- Closes the rear end of a sliding table and carries two rubber pads that stop it at full stroke.
- Datum: the table's top plane, centreline and rear end face.
- The table's end is 34 wide and 14.5 high, with two M3 threads 12 either side of centre, 4.8 down.
- Each pad is 9 wide, 6 high and 5 thick. Their centres are 9.9 either side and 11.5 down, and they must stand 3 forward of the end face. Squeezed, they spread 0.7 at each edge.
- At a hard stop the pads push the cover away from the table with 650 N in all.
- Customers' tooling plates may overhang the top, and must not rest on this part.
- Indoor machine, 1,500 pieces yearly.

The stop force pulls the cover off the table below the screws, so bending sets the thickness. The pads act 6.7 mm below the screw line: 650 x 6.7 = 4,360 N mm. At 3.5 mm thick, and less the two countersinks, the section there is 19.6 x 3.5² / 6 = 40 mm³, which gives 109 MPa. 6061-T6 yields at more than twice that.

Each pad sits in a pocket 2 mm deep, which leaves 3 mm of it proud and 1.5 mm of metal behind. The pockets are 0.7 mm larger than the pads at the sides and top, and open at the bottom, so the rubber can spread.

The plate is 33 mm wide, a little inside the table's edges, and its top is 0.2 mm below the lands, clear of tooling. Countersunk M3 screws keep the back flush. It is milled from flat bar in two set-ups and anodised.

The part in CadQuery (millimetres):

```python
"""End cover."""

import cadquery as cq


def pair(x, y):
    """Two places, x apart, at height y."""
    return [(-x / 2, y), (x / 2, y)]


def symmetric(half):
    """A whole outline from its right half, which runs upward."""
    return half + [(-x, y) for x, y in reversed(half)]


def bevelled(width, low, high, foot, head):
    """A rectangle with chamfers at its foot and its head."""
    w = width / 2
    return symmetric([(w - foot, low), (w, low + foot), (w, high - head), (w - head, high)])


EDGE = 0.3
LEAD_IN = 0.5
CLEAR = {2: 2.2, 2.5: 2.7, 3: 3.2, 4: 4.3, 5: 5.5}
SUNK_HEAD = 2.24


def rear_face(length):
    return cq.Workplane(cq.Plane(origin=(0, 0, -length), xDir=(-1, 0, 0), normal=(0, 0, -1)))


TABLE_H = 14.5
END_W, END_T, END_DROP, END_CHAMFER = 33, 3.5, 0.2, 2
END_OUTLINE = bevelled(END_W, -TABLE_H, -END_DROP, LEAD_IN, END_CHAMFER)
END_SCREWS = pair(24, -4.8)
BUFFER_W = 9
BUFFER_H = 6
BUFFER_IN = 2
BUFFER_SPAN = 19.8
BULGE = 0.7
BUFFER_POCKETS = pair(BUFFER_SPAN, -TABLE_H)

pockets = (
    cq.Workplane("XY")
    .pushPoints(BUFFER_POCKETS)
    .rect(BUFFER_W + 2 * BULGE, 2 * (BUFFER_H + BULGE))
    .extrude(-BUFFER_IN)
    .edges("|Z")
    .fillet(2.2)
)

cover = (
    cq.Workplane("XY")
    .polyline(END_OUTLINE)
    .close()
    .extrude(-END_T)
    .faces("|Z")
    .edges()
    .chamfer(EDGE)
    .copyWorkplane(rear_face(END_T))
    .pushPoints(END_SCREWS)
    .cskHole(CLEAR[3], SUNK_HEAD * 3, 90)
    .cut(pockets)
)

result = cover
```
